Workshop vacuum hoses of 35 mm bore have to plug onto the front of our scroll saw. Please design the connection; we need 12,000 a year.

The datum is the centre of a 31 mm hole in a flat, upright aluminium plate, seen from the front. Two M4 threads are available: 24 mm left and 5 mm up, and 23 mm right and 9 mm down. The plate ends 21 mm below the datum. A swinging part passes 19 mm above it, close to the plate, and a control box stands from 38 mm to the right. The box's mounting flange, 3 mm off the plate, reaches further in: its lower corner is 26 mm right and 10 mm up, and it crosses 21 mm above the datum.

The hose is pushed on and pulled off by hand and should stay on by itself. Sawdust and chips must not catch on the way through. The only loads are the hose's weight and tugs.

A hose that stays on without a clip wants a slight taper. The spout is 35.5 mm across at the plate and 34.4 mm at its end, 44 mm out, so a 35 mm hose starts easily and wedges part way. The taper is also the 0.7 degrees of draft that the mould needs.

The bore starts at 31 mm, equal to the plate's hole, so there is no step for chips to catch on. It narrows to about 30 mm, which keeps the wall near 2.3 mm along the whole length.

I mould it in PP, which is tough enough for tugs and knocks. The flange is 2.5 mm thick, close to the spout's wall, and has two 4.5 mm holes for the given threads. It reaches 19 mm down and 28 mm to the right, inside the plate's edge and clear of the box. Its upper right corner is cut off at a slope, which passes the corner of the box's flange by over 5 mm. The spout's top is 17.75 mm above the centre, which leaves a little over 1 mm to the swinging part.

The model, in FreeCAD:

```python
"""Dust port."""

import math

import FreeCAD as App
import Part
from FreeCAD import Vector

WALL = 2.5
SUPPORT_X = 30
PORT_Z, PORT_D, PORT_END, PORT_SCREWS = 54, 35, 74, [(-24, 59), (23, 45)]  # takes a 35 mm vacuum hose


def tapered_cylinder(radius):
    height = PORT_END - SUPPORT_X
    return Part.makeCone(radius, radius - height * math.tan(math.radians(0.7)), height)


def port_bore():
    return tapered_cylinder((PORT_D - 4) / 2)


def outline(inset, z):
    """Plate outline moved inwards by inset, with its left and right corners rounded."""
    points = [Vector(x, y, z) for x, y in [(-48, -19), (28, -19), (28, 2), (12, 13), (-48, 13)]]
    fillet = 3
    normals = []  # inward normal of the side that starts at each point
    for i, p in enumerate(points):
        side = points[(i + 1) % len(points)] - p
        normals.append(Vector(-side.y, side.x, 0).normalize())

    corners = []
    for i, p in enumerate(points):
        n1, n2 = normals[i - 1], normals[i]
        inwards = (n1 + n2) * (1 / (1 + n1.dot(n2)))
        if p.x in (-48, 28):
            center = p + inwards * fillet
            radius = fillet - inset
            middle = (n1 + n2).normalize()
            corners.append([center - n * radius for n in (n1, middle, n2)])
        else:
            corners.append([p + inwards * inset])

    edges = []
    for i, corner in enumerate(corners):
        if len(corner) == 3:
            edges.append(Part.Arc(*corner).toShape())
        following = corners[(i + 1) % len(corners)]
        edges.append(Part.LineSegment(corner[-1], following[0]).toShape())
    return Part.Wire(edges)


plate = Part.makeLoft(
    [outline(0, 0), outline(WALL * math.tan(math.radians(3)), WALL)], True, True
)
tube = tapered_cylinder((PORT_D + 0.5) / 2)
screws = [
    Part.makeCylinder(4.5 / 2, WALL, Vector(y, z - PORT_Z, 0))
    for y, z in PORT_SCREWS
]

result = plate.fuse(tube).cut(port_bore())
for screw in screws:
    result = result.cut(screw)
result = result.removeSplitter()
Part.show(result)
```
